A ball screw is driven 1:1 by a flanged 30-tooth pulley through a round-tooth belt of 2 mm pitch, 6 mm wide, and needs its own pulley, 10,000 a year. Measured from the shoulder on the screw's end, the 5 mm seat is 15.5 mm long, has two flats at right angles, 2 mm from the axis and between 3.2 and 7.2 mm, and the belt's middle runs at 11.6 mm. The torque peaks at 0.36 N m in both directions at up to 2,500 rpm, a lid lies 16.5 mm from the shoulder, a case with a 23 mm opening goes on over the fitted pulley, and the endless belt has to slide on from the shaft's end.

The 1:1 ratio fixes 30 teeth, which gives an outside diameter of 18.6 mm and passes the 23 mm opening. At peak torque the belt pulls 0.36 / 0.00955 = 38 N, which aluminium teeth carry easily, and aluminium adds little inertia. The pulley is turned from toothed 6061-T6 bar, so no teeth are cut one by one.

It has no flanges. The motor's pulley already guides the belt, and a flange here would stop it from sliding on from the end.

The toothed part is 7.8 mm wide for the 6 mm belt. Beside it the teeth are turned away to a hub 15 mm across and 5.2 mm long. Two M3 set screws at right angles, 2.2 mm from the hub's end, press on the shaft's flats, so torque in either direction doesn't rely on friction alone. The whole pulley is 13 mm long.

The part in FreeCAD (millimetres):

```python
"""Screw pulley. Without flanges: the belt slides on and off here.

z = 0 is the hub's end, which stands 3 mm from the shoulder on the screw's end; z points to the shaft's end.
"""

import math

import FreeCAD as App
import Part
from FreeCAD import Vector

SHAFT_D = 5  # pulley seats of screw and motor
TEETH = 30
BELT_PITCH = 2
PULLEY_D = TEETH * BELT_PITCH / math.pi - 0.51
PULLEY_DEPTH = 0.76
PULLEY_GAP = (1.3, 1.1, 0.75)  # at the tip, half way down and at the root
PULLEY_HUB = (15, 5.2)
PULLEY_L = 13
PULLEY_SET = 2.2  # set screws, from the hub's end


def turned(profile):
    """A solid round z from corners (radius, z)."""
    points = [Vector(r, 0, z) for r, z in profile]
    face = Part.Face(Part.makePolygon(points + points[:1]))
    return face.revolve(Vector(0, 0, 0), Vector(0, 0, 1), 360)


def pulley_section():
    """The toothed bar, for a round-tooth belt of 2 mm pitch."""
    tip = PULLEY_D / 2
    flank = [Vector(math.sqrt((tip - k * PULLEY_DEPTH / 2) ** 2 - (w / 2) ** 2), w / 2, 0) for k, w in enumerate(PULLEY_GAP)]
    other = [Vector(p.x, -p.y, 0) for p in flank]
    step = 360 / TEETH
    crest = App.Rotation(Vector(0, 0, 1), step / 2).multVec(Vector(tip, 0, 0))
    following = App.Rotation(Vector(0, 0, 1), step).multVec(other[0])
    edges = []
    for i in range(TEETH):
        turn = App.Rotation(Vector(0, 0, 1), i * step)
        a, b, c = [turn.multVec(p) for p in other]
        d, e, f = [turn.multVec(p) for p in reversed(flank)]
        edges += [
            Part.Arc(a, b, c).toShape(),
            Part.LineSegment(c, d).toShape(),
            Part.Arc(d, e, f).toShape(),
            Part.Arc(f, turn.multVec(crest), turn.multVec(following)).toShape(),
        ]
    return Part.Face(Part.Wire(edges))


rim, hub, bore = PULLEY_D / 2 + 1, PULLEY_HUB[0] / 2, SHAFT_D / 2
low = PULLEY_HUB[1]

pulley = pulley_section().extrude(Vector(0, 0, PULLEY_L))
pulley = pulley.common(turned([(bore + 0.3, 0), (hub - 0.3, 0), (hub, 0.3), (hub, low), (rim, low), (rim, PULLEY_L), (bore, PULLEY_L), (bore, 0.3)]))
for direction in (Vector(1, 0, 0), Vector(0, -1, 0)):  # M3 for the set screws
    pulley = pulley.cut(Part.makeCylinder(3 / 2, hub + 1, Vector(0, 0, PULLEY_SET), direction))

result = pulley
Part.show(result)
```
